- Carries a mower's engine and generator above the cutting deck and slides to tighten the cutter's belt.
- Datum: cutter axis at the deck's top; x forward, y left, in mm.
- Engine, 42 kg: shaft down at (−148, −100), four M10 on a 254 circle at 45° to x, a 70 mm boss underneath. Shaft, pulleys and clutch hang 105 below its base.
- Generator, 9 kg: shaft at (−186, 168), two M10 ears 76 to either side, square to the line between the shafts. It needs 20 of travel in and 25 out.
- Deck bolts: M10 at x −338 and 168, y −180 and 210. The mount moves 35 in all, at 34° to x.
- Deck beams, 30 high, cross at x −429 to −389 and 65 to 105.
- Cutter pulley: 197 across, 60 to 80 high.
- Side guards need M5 threads 14 in from the mount's side edges, 50 and 92 high.
- Belt pull about 1,000 N; banks to 40°.
- 200 a year.

A hat section does this in one folded sheet: a top for the machines, two walls, and two feet on the deck. It is 5 mm S235, laser cut with all its openings and folded four times.

The top is 120 mm up, which leaves 15 mm under the hanging shaft's bolt. The walls stand at x −300 and 130, outside the pulley and clear of both beams through the whole travel. The sides stay open for fitting belts.

The top spans 430 mm and is 480 wide. Across the 90 mm shaft opening, the engine's 412 N gives 412 × 430 / 4 / 1,625 mm³ = 27 MPa, which leaves a margin for jolts.

The feet reach out 68 mm and have slots at 34° for 35 mm of travel, so the belt tightens straight along its own line. The generator has its own slots. Eight M5 threads in the walls take the guards.

The part in FreeCAD (millimetres):

```python
"""Engine mount."""

import math
import FreeCAD as App
import Part
from FreeCAD import Vector

SIDES = (-1, 1)
UP = Vector(0, 0, 1)
FORE = Vector(1, 0, 0)
CLEAR = {3: 3.4, 4: 4.5, 5: 5.5, 6: 6.6, 8: 9, 10: 11, 12: 13, 16: 17}  # clearance holes


def polar(r, degrees):
    return r * math.cos(math.radians(degrees)), r * math.sin(math.radians(degrees))


CUTTER_C = 178.6
CUTTER_ANGLE = 214
CRANK_AT = Vector(*polar(CUTTER_C, CUTTER_ANGLE))
BELT_C = 270
BELT_ANGLE = 98
GENERATOR_AT, GENERATOR_EAR, GENERATOR_TRAVEL = polar(BELT_C, BELT_ANGLE), 76, (-20, 25)  # in to fit its belt, and out to take it up
MOUNT_T, MOUNT_H, MOUNT_XS, MOUNT_YS, MOUNT_FOOT, MOUNT_TRAVEL = 5, 120, (-300, 130), (-225, 255), 68, (-15, 20)  # the whole mount slides to tighten the cutter's belt
MOUNT_BOLTS = [(x, y) for x in (MOUNT_XS[0] - 38, MOUNT_XS[1] + 38) for y in (-180, 210)]
BELT_GUARD_SCREW = 14
BELT_GUARD_ZS = (50, 92)
ENGINE_HOLES = [polar(127, 45 + 90 * k) for k in range(4)]  # vertical-shaft engine, 10 inch bolt circle


def rounded(points, radii):
    """A closed face with its corners rounded; the first and last corners are sharp."""
    edges = []
    at = points[-1]
    for k, (p, r) in enumerate(zip(points, radii)):
        if r == 0:
            edges.append(Part.LineSegment(at, p).toShape())
            at = p
            continue
        a = (points[k - 1] - p).normalize()
        b = (points[k + 1] - p).normalize()
        half = a.getAngle(b) / 2
        start = p + a * (r / math.tan(half))
        middle = p + (a + b).normalize() * (r / math.sin(half) - r)
        end = p + b * (r / math.tan(half))
        edges.append(Part.LineSegment(at, start).toShape())
        edges.append(Part.Arc(start, middle, end).toShape())
        at = end
    return Part.Face(Part.Wire(edges))


def folded(line, t, r):
    """The section of a folded sheet, in XZ: one face follows line, the metal lies on its left, and r is the inside radius."""
    points = [Vector(x, 0, z) for x, z in line]
    ways = [(b - a).normalize() for a, b in zip(points, points[1:])]
    lefts = [Vector(-w.z, 0, w.x) for w in ways]
    other = [p + (a + b) * (t / (1 + a.dot(b))) for p, a, b in zip(points, lefts[:1] + lefts, lefts + lefts[-1:])]
    turns = [a.x * b.z - a.z * b.x for a, b in zip(ways, ways[1:])]
    point_radii = [0] + [r + t if turn > 0 else r for turn in turns] + [0]
    other_radii = [0] + [r if turn > 0 else r + t for turn in turns] + [0]
    return rounded(other + points[::-1], other_radii + point_radii[::-1])


def travel_slot(travel, width):
    """A slot along x for a bolt at the origin that moves from one end of travel to the other, as deep as the mount."""
    low, high = travel
    r = width / 2
    wire = Part.Wire([
        Part.LineSegment(Vector(low, -r, 0), Vector(high, -r, 0)).toShape(),
        Part.Arc(Vector(high, -r, 0), Vector(high + r, 0, 0), Vector(high, r, 0)).toShape(),
        Part.LineSegment(Vector(high, r, 0), Vector(low, r, 0)).toShape(),
        Part.Arc(Vector(low, r, 0), Vector(low - r, 0, 0), Vector(low, -r, 0)).toShape(),
    ])
    return Part.Face(wire).extrude(UP * MOUNT_H)


(rear, front), (right, left) = MOUNT_XS, MOUNT_YS
section = folded([(front + MOUNT_FOOT, MOUNT_T), (front, MOUNT_T), (front, MOUNT_H), (rear, MOUNT_H), (rear, MOUNT_T), (rear - MOUNT_FOOT, MOUNT_T)], MOUNT_T, MOUNT_T)
mount = section.translated(Vector(0, right, 0)).extrude(Vector(0, left - right, 0))

cuts = [Part.makeCylinder(45, MOUNT_H, CRANK_AT)]
for spot in ENGINE_HOLES:
    cuts.append(Part.makeCylinder(CLEAR[10] / 2, MOUNT_H, CRANK_AT + Vector(*spot)))

generator = App.Placement(CRANK_AT + Vector(*GENERATOR_AT), App.Rotation(UP, BELT_ANGLE))
cuts.append(travel_slot(GENERATOR_TRAVEL, 30).transformed(generator.toMatrix()))
for u in SIDES:
    ear = travel_slot(GENERATOR_TRAVEL, CLEAR[10]).translated(Vector(0, u * GENERATOR_EAR, 0))
    cuts.append(ear.transformed(generator.toMatrix()))

for spot in MOUNT_BOLTS:
    place = App.Placement(Vector(*spot), App.Rotation(UP, CUTTER_ANGLE - 180))
    cuts.append(travel_slot(MOUNT_TRAVEL, CLEAR[10]).transformed(place.toMatrix()))

for x in MOUNT_XS:
    for y in (right + BELT_GUARD_SCREW, left - BELT_GUARD_SCREW):
        for z in BELT_GUARD_ZS:
            cuts.append(Part.makeCylinder(5 / 2, 2 * MOUNT_T, Vector(x - MOUNT_T, y, z), FORE))

result = mount.cut(cuts).removeSplitter()
Part.show(result)
```
